To calibrate a robot, a laser tracker follows a target on its forearm. This part holds the target, always in the same place.

- Target: an 8 mm shank, square to the forearm's side; its body is 36 mm across.
- Seat: a machined pad on the aluminium forearm, about 64 x 48 mm. It has two M6 threads, 12 deep, at x = ±17 and y = 10 from its middle.
- The shank's axis lies at x = 0, y = -8.
- The target is put in and taken out by hand at every calibration, for the robot's whole life. Its own weight is the only load.
- The part stays on the robot, in a dusty shed.
- 300 a year.

The target must come back to the same spot after years of use, so its hole has to resist wear and guide the shank well. I mill the block from C45 flat bar, with outline and holes in one set-up, and blacken it against rust.

The hole is reamed to 8 mm and goes through 20 mm of steel. Below the chamfer at its mouth it guides the shank over 19.5 mm, 2.4 times its diameter. That keeps the shank square.

A burr at the hole's mouth would hold the target off its seat, and sharp outer edges can cut the hand that fits it. So the mouth and the top face's outer edges have a 0.5 mm chamfer, milled in the same set-up.

The pad shuts the hole's far end, so an open hole would gather dust between calibrations, which wears it and can jam the shank. I close it with a ribbed push-in plastic plug for an 8 mm hole, whose head is wider than the 9 mm mouth. The plug is pulled out by hand for a calibration, the hole is wiped out before the target goes in, and the plug goes back afterwards.

At 60 x 44 mm, with 4 mm corners, the block stays inside the pad's edges. Two M6 screws go through it into the pad. Their heads end 19.8 mm from the shank's axis, just outside the target's body of 18 mm radius.

CAD program (CadQuery, mm):

```python
"""Mastering block."""

import cadquery as cq

EDGE_BREAK = 0.5  # on the edges that a hand meets, and at the mouth of the target's hole

MARK = (60, 44)
MARK_CORNER = 4
MARK_THICK = 20
MARK_SCREWS = [(-17, 10), (17, 10)]

block = (
    cq.Workplane("XY")
    .box(*MARK, MARK_THICK, centered=(True, True, False))
    .edges("|Z")
    .fillet(MARK_CORNER)
    .faces(">Z")
    .edges()
    .chamfer(EDGE_BREAK)
)
block = block.faces(">Z").workplane(origin=(0, 0, 0)).pushPoints(MARK_SCREWS).hole(6.6)
# A ribbed plastic plug closes the reamed hole between calibrations
block = (
    block.faces(">Z")
    .workplane(origin=(0, 0, 0))
    .pushPoints([(0, -8)])
    .cskHole(8, 8 + 2 * EDGE_BREAK, 90)
)

result = block
```
